A 160 kg welding robot is carried by fork truck. Four brackets on its iron base take the tines, two brackets to a tine; this is the hand whose screws lie on the +x side of the tine opening.

Datum: the base's vertical pad is y = 0, the bracket stands out toward −y, and z = 0 is the floor.

- Pad: from x = 7 onward, up to z = 58, with two M10 threads at x = 38, z = 21 and 45.
- Tine: 100 wide and 40 thick. It runs along x, between y = −34 and −134 and between z = 35 and 75.
- The outermost point stays within 165 mm of the pad.
- Load: 1,300 N upward from the tine, when two brackets carry robot and full reel over a bump.
- Workshop floor, knocks, damp.
- 1,200 a year.

The tine needs a closed eye, and the base offers only a flat pad with two threads. One L-shaped plate does both: 8 mm S235, laser cut, bent once and powder coated, with no tooling for this hand.

The eye reaches 157 mm from the pad. Its window is 109 × 54 mm, which leaves the tine 4 mm or more at each side. The strip above it is 20 mm high. If that strip alone took the load, it would see 1,300 N × 55 mm / 533 mm³ = 134 MPa, against a yield of 235.

The inner bend radius is 12 mm. The window starts 9 mm beyond the bend. The usual rule asks for two thicknesses, 16 mm, but the tine leaves no room for that, so bending may draw the window's near edge a little. The 5 mm between that edge and the tine take this up. The leg is 58 mm long at the screws and tapers to 34 mm at the top, where there is no pad behind it. Its 11 mm holes lie 18 mm from the bend's end, which leaves the M10 heads a flat seat. The eye's outer corners are rounded to 18 mm.

The model, in build123d:

```python
"""Mirrored fork bracket."""

import math
from build123d import *

PX = (1, 0, 0)
PY = (0, 1, 0)
NY = (0, -1, 0)
PZ = (0, 0, 1)
CLEAR = {3: 3.4, 4: 4.5, 5: 5.5, 6: 6.6, 8: 9, 10: 11, 12: 13.5, 16: 18}  # ISO 273
UP = (Align.CENTER, Align.CENTER, Align.MIN)


def level(z):
    return Plane.XY.offset(z)


def side(y):
    """The plane at y, with sketch coordinates x and z."""
    return Plane.XZ.offset(-y)


def across(x):
    """The plane at x, with sketch coordinates y and z."""
    return Plane.YZ.offset(x)


def on(point, out, along=None):
    """A place at point whose z axis points along out."""
    out = Vector(out)
    return Plane(origin=point, z_dir=out, x_dir=along or (PY if abs(out.X) > 0.99 else Vector(PY).cross(out) if abs(out.Y) < 0.01 else PX)).location


def rectangle(u0, u1, v0, v1, r=0):
    return [(u0, v0, r), (u1, v0, r), (u1, v1, r), (u0, v1, r)]


def bends(corners):
    """For each corner (u, v, radius): the unit ways in and out, and its radius."""
    points = [Vector(c[0], c[1]) for c in corners]
    return [(p, (p - points[k - 1]).normalized(), (points[(k + 1) % len(points)] - p).normalized(), c[2] if len(c) > 2 else 0) for k, (p, c) in enumerate(zip(points, corners))]


def path(corners):
    """The closed run round the corners, as lines (a, b) and arcs (a, middle, b, radius; negative clockwise)."""
    marks = []
    for p, way_in, way_out, r in bends(corners):
        turn = math.atan2(way_in.cross(way_out).Z, way_in.dot(way_out))
        leg = r * math.tan(abs(turn) / 2)
        middle = p + (way_out - way_in).normalized() * r * (1 / math.cos(turn / 2) - 1) if leg > 1e-6 else None
        marks.append((p - way_in * leg, middle, p + way_out * leg, math.copysign(r, turn)))
    run = []
    for (a, middle, b, r), following in zip(marks, marks[1:] + marks[:1]):
        if middle is not None:
            run.append((a, middle, b, r))
        if (following[0] - b).length > 1e-5:
            run.append((b, following[0]))
    return run


def outline(corners):
    """A sketch face through corners (u, v) or (u, v, radius)."""
    return Face(Wire([Edge.make_line(*s) if len(s) == 2 else Edge.make_three_point_arc(*s[:3]) for s in path(corners)]))


def rod(point, out, d, length, mode=Mode.ADD):
    """A cylinder from point along out, in the part being built."""
    with Locations(on(point, out)):
        Cylinder(d / 2, length, align=UP, mode=mode)


BASE_SIDE = 135
BRACKET_THICK = 8
BRACKET_BEND = 12
BRACKET_Z, BRACKET_REACH, BRACKET_LEG, BRACKET_HOLE = (6, 101), 292, (58, 76), 38
BRACKET_WINDOW, BRACKET_SCREW_Z = (164, 273, 27, 81), (21, 45)  # the window keeps clear of the bend


def strip(points, thick):
    """The section of a bent strip: points (u, v, inner radius) run along one face, and the metal lies to their left."""
    ways = [(Vector(b[0], b[1]) - Vector(a[0], a[1])).normalized() for a, b in zip(points, points[1:])]
    near, far = [], []
    for p, way_in, way_out in zip(points, ways[:1] + ways, ways + ways[-1:]):
        q = Vector(p[0], p[1]) + Vector(-way_in.Y - way_out.Y, way_in.X + way_out.X) * (thick / (1 + way_in.dot(way_out)))
        r, left = p[2] if len(p) > 2 else 0, way_in.cross(way_out).Z > 0
        near.append((p[0], p[1], r and r + thick * left))
        far.append((q.X, q.Y, r and r + thick * (not left)))
    return outline(near + far[::-1])


BRACKET_OUT = BRACKET_REACH - BASE_SIDE
BRACKET_CORNER, BRACKET_WINDOW_R = 18, 8
BRACKET_TAPER = [(-34, BRACKET_Z[1], 6), (-BRACKET_LEG[0], 50, 10), (-BRACKET_LEG[0], BRACKET_Z[0], 4)]
s = -1

z0, z1 = BRACKET_Z
with BuildPart() as part:
    leg = [(0, -BRACKET_OUT), (0, 0, BRACKET_BEND), (-s * BRACKET_LEG[1], 0)]
    extrude(level(z0) * strip(leg[::s], BRACKET_THICK), z1 - z0, dir=PZ)
    eye = [(-BRACKET_OUT, z0, BRACKET_CORNER), (5, z0), (5, z1), (-BRACKET_OUT, z1, BRACKET_CORNER)]
    extrude(across(-100) * outline(eye), 200, dir=PX, mode=Mode.INTERSECT)
    window = rectangle(BASE_SIDE - BRACKET_WINDOW[1], BASE_SIDE - BRACKET_WINDOW[0], *BRACKET_WINDOW[2:], BRACKET_WINDOW_R)
    extrude(across(-20) * outline(window), 40, dir=PX, mode=Mode.SUBTRACT)
    taper = [(s * u, *rest) for u, *rest in BRACKET_TAPER]
    extrude(side(5) * outline([(s * 5, z0), (s * 5, z1), *taper]), BRACKET_REACH, dir=NY, mode=Mode.INTERSECT)
    for z in BRACKET_SCREW_Z:
        rod((-s * BRACKET_HOLE, 1, z), NY, CLEAR[10], BRACKET_THICK + 2, Mode.SUBTRACT)

result = part.part
```
